The stem carries a hand lever's torque down to the ball of a three-way valve: 17 N·m in use, and 38 N·m if the ball sticks. Heights are from the ball's centre: the ball's slot runs along X, with the ball's side opening toward +X, and is 12.5 mm wide, 1.5 mm off centre toward +Y, with its floor at 39.5 mm and the ball's top at 48 mm; the housing's bore tapers from 22.5 mm at 59 mm to 22 mm at 85 mm, above a thrust face at 57 mm with a washer 1.5 mm thick and 37 mm across; and the lever's socket, tapering from 16.7 mm between flats at its mouth to 16.2 mm at its top, with a third flat on the +X side, 8.1 mm from the axis at the top, sits from 86 to 108 mm under an M6 screw that reaches 11 mm in. Two 17 × 3 mm O-rings must seal 8 bar of farm chemicals in that bore, pressure must never blow the stem out, and 6,000 are needed a year.

I turn it from 316 stainless bar, which stands the chemicals, and then mill the blade and flats. A 37 mm collar can't pass the bore, so the stem goes in from inside and pressure only presses it on its washer, with π × 11.1² × 0.8 = 310 N.

The shaft is 21.8 mm, with a 22.2 mm journal up to 67 mm that steadies it in the wide end of the tapered bore. The O-ring grooves are 17.2 mm in diameter and 4 mm wide, centred at 72 and 79 mm, which gives 15 to 18% squeeze. At the grooves 38 N·m makes 38 MPa of shear.

The blade is 12 mm thick, ends 0.5 mm above the slot's floor and stands 1.5 mm off centre, so the ball fits one way only. The third flat does the same for the lever. The top is tapped M6 for 14 mm and drilled to 18 mm, which leaves the tap room.

The model, in FreeCAD:

```python
"""Stem."""

import FreeCAD as App
import Part
from FreeCAD import Vector
from math import radians, tan

PAD_TOP = 85
BALL_TOP = 48
SLOT_FLOOR = 39.5
STEM_R = 10.9
STEM_TOP = 108
STEM_FLATS = 16
JOURNAL_R, JOURNAL_TOP = 11.1, 67  # steadies the stem in the wide end of the drafted bore
BLADE, BLADE_END = 12, SLOT_FLOOR + 0.5
BLADE_OFFSET = 1.5  # off centre, so that the ball goes in one way only
COLLAR_R, COLLAR_BOTTOM, COLLAR_TOP = 18.5, BALL_TOP + 0.5, 55.5
GROOVE_R, GROOVE_WIDTH, GROOVES = 8.6, 4, (72, 79)
SCREW_D = 6
TAP_DEPTH = 14
TAP_DRILL = 5
DRILL_DEPTH = 18
DRILL_POINT = TAP_DRILL / 2 / tan(radians(59))


def turned(points):
    """Revolves (radius, place along the axis) points."""
    outline = Part.makePolygon([Vector(r, 0, z) for r, z in [*points, points[0]]])
    return Part.Face(outline).revolve(Vector(0, 0, 0), Vector(0, 0, 1), 360)


def stem_outline():
    """(radius, z) of the turned stem, from the top down, without its grooves."""
    return [(STEM_R - 1, STEM_TOP), (STEM_R, STEM_TOP - 2), (STEM_R, JOURNAL_TOP + 1), (JOURNAL_R, JOURNAL_TOP),
            (JOURNAL_R, COLLAR_TOP), (COLLAR_R, COLLAR_TOP), (COLLAR_R, BLADE_END)]


def stem_flats():
    """Two flats and a third toward the open port, so that the lever fits one way."""
    length = 2 * STEM_R + STEM_FLATS
    return Part.makeBox(length, STEM_FLATS, STEM_TOP - PAD_TOP,
                        Vector(-STEM_R - length / 2, -STEM_FLATS / 2, PAD_TOP))


stem = turned([(0, STEM_TOP), *stem_outline(), (0, BLADE_END)])
journal_root = [
    edge for edge in stem.Edges
    if isinstance(edge.Curve, Part.Circle)
    and abs(edge.Curve.Radius - JOURNAL_R) < 1e-6
    and abs(edge.Curve.Center.z - COLLAR_TOP) < 1e-6
]
stem = stem.makeFillet(0.4, journal_root)

for z in GROOVES:
    base = Vector(0, 0, z - GROOVE_WIDTH / 2)
    groove = Part.makeCylinder(COLLAR_R, GROOVE_WIDTH, base).cut(
        Part.makeCylinder(GROOVE_R, GROOVE_WIDTH, base)
    )
    stem = stem.cut(groove)

around_flats = Part.makeCylinder(COLLAR_R, STEM_TOP - PAD_TOP, Vector(0, 0, PAD_TOP)).cut(stem_flats())
stem = stem.cut(around_flats)

blade = Part.makeBox(4 * COLLAR_R, BLADE, COLLAR_BOTTOM - BLADE_END,
                     Vector(-2 * COLLAR_R, BLADE_OFFSET - BLADE / 2, BLADE_END))
around_blade = Part.makeCylinder(COLLAR_R + 1, COLLAR_BOTTOM - BLADE_END, Vector(0, 0, BLADE_END)).cut(blade)
stem = stem.cut(around_blade)

# M6 for the lever screw
stem = stem.cut(
    turned([(0, STEM_TOP), (SCREW_D / 2, STEM_TOP), (SCREW_D / 2, STEM_TOP - TAP_DEPTH),
            (TAP_DRILL / 2, STEM_TOP - TAP_DEPTH), (TAP_DRILL / 2, STEM_TOP - DRILL_DEPTH),
            (0, STEM_TOP - DRILL_DEPTH - DRILL_POINT)])
)

result = stem.removeSplitter()
Part.show(result)
```
